This piece ends the shoulder swing of a robot arm. It hangs under the moving link and strikes the fixed shoulder flange.

Datum is the shoulder axis, with x along the link. The flange has flat sides 86 mm either side of the axis, 18 mm high, their top edge 2 mm below the link. In each side sits a urethane pad, 17 mm high and centred on that height, 2 mm proud. Seen with the link at zero swing, pointing forward, the pad runs from 68 to 106 mm behind the axis, and the flat side on to 132 mm. The pad must be met flat at 132.5° of swing, either way, and metal must meet metal flat at 136°. The flange's front corners, which the piece swings past, reach out to 106 mm radius.

The link's underside is a 14 mm aluminium wall, free for holes from x 115 to 215. The squeezed pad pushes back with about 8 kN. A loaded arm at full speed brings 535 J, far more than the pad absorbs. 1,000 a year.

Two stops at two angles ask for two pairs of faces. The nose starts 88 / sin 132.5° = 119.4 mm from the axis, clear of the flange's corners, and its faces lie at 47.5° to the centre line, flat on the pad. Behind it a heel 56 mm wide has faces at 44°, which land flat on the flange at 136°.

The body is 17 mm high and overlaps the pad by 14.5 mm. A Ø27.9 spigot, 6 mm long, sits in a bore of the link and takes the direct shear off two M10 screws, which keep the dog from turning: 8,000 N / (28 x 5) = 57 MPa on the aluminium. In a much harder blow that bore gives way before the dog does. A full-speed hit is one: the pad takes at most 8 kN x 6 mm = 48 J, and the bore, which yields at about 28 x 5 x 300 MPa = 42 kN, would have to crush by 487 J / 42 kN = 12 mm to take the rest. So no fence may count on this stop to hold a loaded arm at full speed, and after such a hit the link, the dog and its screws are replaced.

It is milled from C45 flat bar, with the spigot cut from the stock that held it, and zinc plated.

The part in OpenSCAD (millimetres):

```openscad
// Stop dog, drawn upside down: z = 0 lies on the link's underside and +Z points down.
// The origin is the nose's sharp tip, DOG_X from the shoulder axis.

$fn = 96;
eps = 0.01;

J1_LIMIT = 132;
CLEAR = 11;        // M10
COUNTERBORE = 17;  // M10
LEAD_IN = 0.5;

BASE_HALF = 86;
PAD_PROUD = 2;
J1_STOP_AT = J1_LIMIT + 0.5;
J1_SOLID_AT = J1_LIMIT + 4;  // the dog's heel lies flat on the shoulder flange
DOG_LENGTH = 86;
DOG_HALF = 11;
DOG_HEEL_HALF = 28;
DOG_HEIGHT = 17;
DOG_FLOOR = 6.5;
DOG_HOLES = [[26, 0], [74, 0]];
DOG_SPIGOT_X = 50;
DOG_SPIGOT_D = 28;
DOG_SPIGOT = 6;
DOG_X = (BASE_HALF + PAD_PROUD) / sin(J1_STOP_AT);
SPIGOT_PLAY = 0.1;
CORNER_R = 2;
HEEL_R = 4.5;  // in the inner corners between nose and heel

function lean(height, degrees) = height * tan(degrees);

module bore(d, z0, z1, at) {
    for (p = at)
        translate([p[0], p[1], z0])
            cylinder(d = d, h = z1 - z0);
}

// Either face of the nose lands flat on a stop pad, and the heel behind it on the side of the shoulder flange.
module dog_plan() {
    nose = lean(DOG_HALF, J1_STOP_AT - 90);
    heel = BASE_HALF / sin(J1_SOLID_AT) - DOG_X;
    side = [
        [nose, DOG_HALF],
        [heel + lean(DOG_HALF, J1_SOLID_AT - 90), DOG_HALF],
        [heel + lean(DOG_HEEL_HALF, J1_SOLID_AT - 90), DOG_HEEL_HALF],
        [DOG_SPIGOT_X, DOG_HEEL_HALF],
        [DOG_LENGTH, DOG_HALF]
    ];
    other_side = [for (i = [len(side) - 1 : -1 : 0]) [side[i][0], -side[i][1]]];

    offset(r = CORNER_R) offset(delta = -CORNER_R)
        offset(r = -HEEL_R) offset(delta = HEEL_R)
            polygon(concat([[0, 0]], side, other_side));
}

// A pilot under z = 0 for a bore of d, with its lead-in.
module spigot(d, length, x) {
    r = (d - SPIGOT_PLAY) / 2;
    translate([x, 0, 0])
        rotate_extrude()
            polygon([
                [0, -length],
                [r - LEAD_IN, -length],
                [r, LEAD_IN - length],
                [r, eps],
                [0, eps]
            ]);
}

difference() {
    union() {
        linear_extrude(DOG_HEIGHT) dog_plan();
        spigot(DOG_SPIGOT_D, DOG_SPIGOT, DOG_SPIGOT_X);
    }
    bore(CLEAR, -eps, DOG_HEIGHT + eps, DOG_HOLES);
    bore(COUNTERBORE, DOG_FLOOR, DOG_HEIGHT + eps, DOG_HOLES);
}
```
